A turning gripper needs a reference mark that a fixed proximity switch can see once within its ±90° of travel.

The part is clamped between the spindle's flange and an insulating plate above the gripper. Datum: the spindle's axis and the flange's face.

- Flange: 63 mm across, with four M6 screws on a 50 mm circle at 45°, and a 6 mm pin 25 mm from the axis at 0°.
- A 31.4 mm spigot on the gripper passes through into the flange.
- Switch: 8 mm across, 74 mm from the axis, in line with the pin at mid-travel, looking down. Its face is 1 mm above the flange's face, and it senses up to 2 mm.
- The mark must stand at 68° from the pin, anticlockwise seen from above.
- The clamped joint carries the whole gripper, so it must stay flat and stiff.
- 360°/s, some radiant heat, 60 a year.

Part washer, part pointer: one flat piece does both, so the mark needs no fastening of its own. It is laser-cut from 2 mm DC01. Steel suits an inductive switch, and it does not creep under the four M6 screws.

The washer is 63 mm across like the flange, so the joint bears on its full face. Its 32 mm bore clears the spigot by 0.3 mm a side, because the spigot is centred by the flange and not here. Four 6.6 mm holes pass the screws, and a fifth passes the pin. These holes also let the part go in upside down, which puts the pointer 136° from its place. So the laser marks the word TOP on the pointer's upper face, 0.1 mm deep and clear of both the joint and the switch. The fitter turns that face to the flange.

The pointer is 12 mm wide and leaves at 68°. It ends in a half circle at 80 mm radius, whose centre is 74 mm out, right under the switch. It is thus 2 mm wider than the switch on each side. Its top lies in the plane of the flange's face, which gives the 1 mm gap.

The model, in CadQuery:

```python
"""Swivel flag. Its underside is at z = 0 and the flange's face at z = 2; x points to the pin."""

import cadquery as cq

FLANGE_D = 63
TOOL_PCD = 50
TOOL_PILOT = 31.5
FLAG_T, FLAG_R, FLAG_ANGLE = 2, 80, 68
WORD_R, WORD_DEPTH = 50, 0.1
WORD_STROKES = [  # of the word TOP: each one's middle (x, y), width and height
    (-6, 2.6, 4, 0.8), (-6, 0, 0.8, 6),
    (0, 2.6, 4, 0.8), (0, -2.6, 4, 0.8), (-1.6, 0, 0.8, 6), (1.6, 0, 0.8, 6),
    (4.4, 0, 0.8, 6), (6, 2.6, 4, 0.8), (6, 0, 4, 0.8), (7.6, 1.3, 0.8, 3.4),
]
CLEARANCE = {3: 3.4, 4: 4.5, 5: 5.5, 6: 6.6, 8: 9, 10: 11, 12: 13.5}

arm = (
    cq.Workplane("XY")
    .center(FLAG_R / 2 - 3, 0)
    .slot2D(FLAG_R - 6 + 12, 12)
    .extrude(FLAG_T)
    .rotate((0, 0, 0), (0, 0, 1), FLAG_ANGLE)
)

flag = (
    cq.Workplane("XY")
    .circle(FLANGE_D / 2)
    .extrude(FLAG_T)
    .union(arm)
    .faces(">Z")
    .workplane(origin=(0, 0, 0))
    .pushPoints([(0, 0)])
    .hole(TOOL_PILOT + 0.5)
    .polarArray(TOOL_PCD / 2, 45, 360, 4)
    .hole(CLEARANCE[6])
    .pushPoints([(TOOL_PCD / 2, 0)])
    .hole(CLEARANCE[6])
)

strokes = cq.Sketch()
for x, y, width, height in WORD_STROKES:
    strokes = strokes.push([(x, y)]).rect(width, height).reset()

word = (
    cq.Workplane("XY", origin=(WORD_R, 0, FLAG_T))
    .placeSketch(strokes.clean())
    .extrude(-WORD_DEPTH)
    .rotate((0, 0, 0), (0, 0, 1), FLAG_ANGLE)
)
flag = flag.cut(word)  # laser-marked: this face goes to the flange

result = flag
```
